- 400 a year, two in each robot.
- Holds a bundle of motor cables and air tubes on a flat machined face, so that the twisting at the next joint doesn't pull it along.
- Bundle: drawn about 17.5 mm wide and 13.1 mm high, in three layers, with soft jackets: four 4 mm encoder cables on the face, then one 5 mm and three 4 mm power cables, then a 4.5 mm user cable between four 3 mm air tubes. The air tubes lie on top and must stay open. At the robot's second clamp the 5 mm cable and one encoder cable have already left the bundle.
- Face: two M3 threads, 28 mm apart, one on each side of the bundle, 6 mm deep.
- A cover passes 17 mm above the face.
- Put on after the bundle is laid, from above.
- Indoors.

The clamp has to grip without crushing the tubes, so its height is the size that matters. The way through is 17.6 x 12.8 mm, 0.3 lower than the bundle is drawn. But the drawn layers have air between them. Pressed together, the bundle is at most 4 + 4 + 4.5 = 12.5 mm high, so the clamp alone would be at least 0.3 mm loose and wouldn't grip. At each clamp, therefore, the laid bundle is first wrapped in self-fusing silicone tape, built up until it is 13.1 mm high and 17.6 wide. At the second clamp, rolled tape first fills the place of the two cables that have left. Screwed down flat on its feet, the clamp then squeezes by 0.3 mm, however hard the screws are tightened. The model shows the clamp alone, without the tape.

It is an arch, open below, so it drops over cables that are already laid. The roof is 2 mm thick and the sides are 1.6. At 14.8 mm high it stays 2.2 under the cover. The feet are 3 mm thick and 36 mm across, which leaves each M3 head 0.75 mm clear of the arch.

The piece is 8 mm long, and the way's upper corners have a 2 mm radius.

I sinter it in PA12: 400 a year don't pay for a mould, and nylon gives a little under the squeeze without cracking. It stays unpainted.

The model, in build123d:

```python
"""Cable clamp."""

from functools import cache
from build123d import *

CLEAR = {2: 2.4, 2.5: 2.9, 3: 3.4, 4: 4.5, 5: 5.5, 6: 6.6}
CLAMP_PITCH = 28  # between the two screws
CLAMP_SCREWS = [(-CLAMP_PITCH / 2, 0), (CLAMP_PITCH / 2, 0)]
CLAMP_FOOT, CLAMP_WAY = 3, (17.6, 12.8)  # the foot's thickness; the way's width and height, 0.3 lower than the bundle once it is built up with tape


@cache
def make_cable_clamp():
    with BuildPart() as clamp:
        with BuildSketch(Plane.XZ):
            with Locations((0, CLAMP_FOOT / 2)):
                Rectangle(CLAMP_PITCH + 8, CLAMP_FOOT)
            RectangleRounded(CLAMP_WAY[0] + 3.2, 2 * CLAMP_WAY[1] + 4, 4)
            RectangleRounded(CLAMP_WAY[0], 2 * CLAMP_WAY[1], 2, mode=Mode.SUBTRACT)
            Rectangle(60, 30, align=(Align.CENTER, Align.MAX), mode=Mode.SUBTRACT)
        extrude(amount=4, both=True)
        with Locations(CLAMP_SCREWS):
            Hole(CLEAR[3] / 2)
    return clamp.part


result = make_cable_clamp()
```
